A ratchet wheel on a tape reel may turn one way only, clockwise as seen from above. Design the catch that holds it.

Datum: the axis of a fixed 3.8 mm post standing on a flat floor. A second fixed pin, 1.8 mm, stands at (−9, 0). The wheel's axis is at (16.8, −15.05). It has 48 saw teeth, radius 13.8 at the root and 14.4 at the tip, from 1.4 to 2.7 mm above the floor; the wheel can rise another 0.3. Reel flanges can pass as low as 2.55 mm above the floor, so nothing may stand higher.

The wheel pushes back with up to 6 N at the teeth. Turning forward, it may lose no more than 10 N mm to this part. The wheel is dropped in from above, with a cone that pushes the catch aside. Needed: 200,000 a year, for about 600 strokes each.

One piece does the work of lever and spring: a PA6 moulding whose arm is tangent to the wheel, so that the load runs nearly along it and bends it little. A ring round the post and a tail on the pin fix its angle. The tail's hole is a slot, which takes up scatter in the pin spacing.

The arm is 1.1 thick, 2.4 high and about 13.7 long beyond the ring. It is formed 0.5 inside the root circle, for preload. Passing a tooth bends it 1.1 in all. With dry nylon at 2,800 MPa that takes 1 N, and 1 x 14 x 0.58 = 8 N mm of drag on the tooth's slope.

With its tip held in a tooth, even damp nylon at 1,000 MPa buckles only at 20.2 x 1,000 x 0.266/13.7² = 29 N, against 6 N. The 2.4 height still overlaps a raised wheel by 0.7.

The model, in CadQuery:

```python
"""Pawl. Lies on a post and a pin, under the flanges of both reels."""

import math
import cadquery as cq

rib_draft = 0.5
play = 0.15
post_d = 3.8
dowel_d = 1.8
boss_at = [(-10.5, 106.5), (-9.5, 151.5)]
take_up_at = (-19.5, 131.3)
ratchet_r = 13.8
pawl_at, pawl_line_r, pawl_t, pawl_h, pawl_tail, pawl_preload = boss_at[1], 15.05, 1.1, 2.4, 9, 0.5  # drawn into the wheel by the preload
pawl_way = cq.Vector(*pawl_at) - cq.Vector(*take_up_at)
pawl_l = math.sqrt(pawl_way.Length ** 2 - pawl_line_r ** 2)  # its arm is a tangent to the ratchet wheel

tip, nose = pawl_l - 0.05, ratchet_r - pawl_preload - pawl_line_r
draw_in = pawl_h * math.tan(math.radians(rib_draft))  # what the draft takes off each side at the top


def drafted_disc(r, top_r):
    return cq.Workplane("XY").circle(r).workplane(offset=pawl_h).circle(top_r).loft(ruled=True)


def drafted_slot(d, top_d):
    return (
        cq.Workplane("XY", origin=(-pawl_tail, 0, 0))
        .slot2D(2 * play + d, d)
        .workplane(offset=pawl_h)
        .slot2D(2 * play + top_d, top_d)
        .loft(ruled=True)
    )


arm = cq.Workplane("XY").center(tip / 2, 0).rect(tip, pawl_t).extrude(pawl_h, taper=rib_draft)
hook = (
    cq.Workplane("XY")
    .polyline([(tip + nose + 0.3 - pawl_t / 2, 0), (tip - 0.25, nose), (tip, nose), (tip, 0)])
    .close()
    .extrude(pawl_h, taper=rib_draft)
)
tail = cq.Workplane("XY").center(-pawl_tail / 2, 0).rect(pawl_tail, 1.5 * pawl_t).extrude(pawl_h, taper=rib_draft)

post_r = post_d / 2 + pawl_t
post_hole_r = post_d / 2 + 0.05
pin_d = dowel_d + 2 * pawl_t
pin_hole_d = dowel_d + 0.1

result = (
    arm.union(hook)
    .union(tail)
    .union(drafted_disc(post_r, post_r - draw_in))
    .union(drafted_slot(pin_d, pin_d - 2 * draw_in))
    .cut(drafted_disc(post_hole_r, post_hole_r + draw_in))
    .cut(drafted_slot(pin_hole_d, pin_hole_d + 2 * draw_in))  # a slot takes up the scatter between post and pin
)
```
